- Supports the upper end of a gear pin in a servo's glass-filled nylon cover, and takes the gear's upward thrust.
- Datum: the face of the cover's boss, 5.6 mm across; heights upward into the cover.
- Seat in the boss: 3.6 mm diameter, 1.5 mm deep.
- Pin: hardened steel, 1.99 mm, with a 0.2 mm chamfer at its end. It reaches 0.95 or 1.15 mm above the face and must slip in when the cover is lowered.
- Gear below: its end rests at −0.55 mm and may lift by 0.25 mm.
- Side load up to 105 N at stall, in either direction; grease and vibration.
- Two in each servo, 40,000 a year.

Pressed straight into nylon, the longer pin, which carries the greater load, would bear on 0.95 mm below its chamfer and load it with about 105 / (2 x 0.95) = 55 MPa. The bush bears on 1.1 mm below its nose and spreads the force over 3.6 x 1.1 mm, or 27 MPa.

It is turned from brass bar in one go: a body 1.4 mm long, a flange and a reamed bore. The body is knurled to 3.64 mm, 0.04 mm over its seat, and has a tapered nose to start the press.

The flange is 0.3 mm thick, which puts the thrust face at −0.3 mm and leaves the gear its 0.25 mm of lift. At 4.6 mm across it stays within the boss. The bore is 2.0 mm, 0.01 mm over the pin, and chamfered at both ends so that the cover goes on over two pins at once.

CAD program (CadQuery, mm):

```python
"""Cover bush."""

import cadquery as cq

EDGE = 0.1
SLIP_BORE = 2.0
BUSH_SEAT_D = 3.6
BUSH_PRESS = 0.04
BUSH_NOSE = 0.3
BUSH_FLANGE_D = 4.6
BUSH_FLANGE_T = 0.3
COVER_BUSH_L = 1.4


def bore_wall(diameter, z0, z1):
    """A chamfered bore, from its top down, as (radius, height) points."""
    r = diameter / 2
    return [(r + EDGE, z1), (r, z1 - EDGE), (r, z0 + EDGE), (r + EDGE, z0)]


length = COVER_BUSH_L
bore = SLIP_BORE

body, flange = (BUSH_SEAT_D + BUSH_PRESS) / 2, BUSH_FLANGE_D / 2

result = (
    cq.Workplane("XZ")
    .polyline([
        (flange, -BUSH_FLANGE_T),
        (flange, 0),
        (body, 0),
        (body, length - BUSH_NOSE),
        (body - BUSH_NOSE / 2, length),
        *bore_wall(bore, -BUSH_FLANGE_T, length),
    ])
    .close()
    .revolve(360, (0, 0, 0), (0, 1, 0))
)
```
